- Turns the feed screw of a small tailstock by a crank handle.
- Datum: the shoulder on the screw where the wheel seats, 5.97 mm in diameter.
- Behind the datum the screw has a 3.97 mm square, 2.9 mm long, then an M4 stud from 4.0 to 6.8 mm for a nut 2.2 mm high.
- Ahead of the datum a fixed barrel, 13.2 mm in diameter, ends at 0.7 mm and widens to 15 mm at 6.7 mm. A washer, 13 mm in diameter, fills most of the gap at its end.
- The handle turns on an axle with a 5.4 mm shoulder and an M4 end 4.5 mm long: a 1.1 mm relief at the shoulder, then 3.4 mm of thread.
- Up to 0.18 N m is needed, with no more than 15 N at the handle.
- The table lies 44 mm below the axis.
- 1,200 a year.

The handle's radius comes first: 0.18 N m at 15 N needs 12 mm, and I take 13 mm. A 34 mm rim leaves metal round the M4 hole there.

The barrel runs inside the wheel, so the hub gets a recess 13.5 mm wide and 6 mm deep. That stops 0.7 mm short of the barrel's wider part. The hub is 15.5 mm outside, which leaves a 1 mm wall; it only shields the joint and carries no load.

A 4 mm web remains at the centre, with a 4 mm square broached through a 4.1 mm pilot hole. The web ends where the stud's full thread begins, so the thin nut seats on it. The rim is 4.5 mm thick to give the axle its thread, and a 1.5 mm fillet joins it to the hub.

6061 bar is quick to turn and broach, and anodising keeps it clean in the hand.

The model, in build123d:

```python
"""Handwheel. z = 0 is the hub's open end; the datum, the screw's shoulder, lies at z = 6, and +Z runs back toward the nut."""

import math
from build123d import *

EDGE = 0.3                      # broken edge
SPIGOT_D, SPIGOT_L = 13.2, 6                                # the barrel's narrow end, which lies inside the hub
WHEEL_D, WHEEL_T, WHEEL_HUB_D, WHEEL_HUB_L, WHEEL_FILLET = 34, 4.5, 15.5, 5.5, 1.5
WHEEL_L = WHEEL_HUB_L + WHEEL_T
WHEEL_RECESS_D = SPIGOT_D + 0.3
SQUARE = 4
SQUARE_PILOT_D = 4.1
CRANK_R = 13
CRANK_SCREW = 4


def rod(d, z0, z1, c0=EDGE, c1=EDGE):
    """The outside of a cylinder with a chamfer at each end; negative chamfers suit a bore."""
    return [(d - 2 * c0, z0)] * bool(c0) + [(d, z0 + abs(c0)), (d, z1 - abs(c1))] + [(d - 2 * c1, z1)] * bool(c1)


def bore(d, z0, z1, c0=EDGE, c1=EDGE):
    return rod(d, z0, z1, -c0, -c1)


def half_section(outside, inside=None):
    """The sketch that is revolved about Z. Both profiles run toward +Z."""
    inside = inside or [(0, outside[0][1]), (0, outside[-1][1])]
    points = outside + inside[::-1] + outside[:1]
    with BuildSketch(Plane.XZ) as section:
        with BuildLine():
            for a, b in zip(points, points[1:]):
                start, end = (a[0] / 2, a[1]), (b[0] / 2, b[1])
                if len(b) > 2:
                    RadiusArc(start, end, b[2])
                elif math.dist(start, end) > 1e-6:
                    Line(start, end)
        make_face()
    return section.sketch


WHEEL = ([*rod(WHEEL_HUB_D, 0, WHEEL_HUB_L - WHEEL_FILLET, EDGE, 0), (WHEEL_HUB_D + 2 * WHEEL_FILLET, WHEEL_HUB_L, WHEEL_FILLET),
          *rod(WHEEL_D, WHEEL_HUB_L, WHEEL_L, 0.6, 0.6)], bore(WHEEL_RECESS_D, 0, SPIGOT_L, EDGE, 0) + bore(SQUARE_PILOT_D, SPIGOT_L, WHEEL_L, 0, 0))

with BuildPart() as part:
    revolve(half_section(*WHEEL), Axis.Z)
    with BuildSketch():
        Rectangle(SQUARE, SQUARE)
    extrude(amount=WHEEL_L, mode=Mode.SUBTRACT)
    with Locations((CRANK_R, 0, WHEEL_L)):
        Hole(CRANK_SCREW / 2)

result = part.part
```
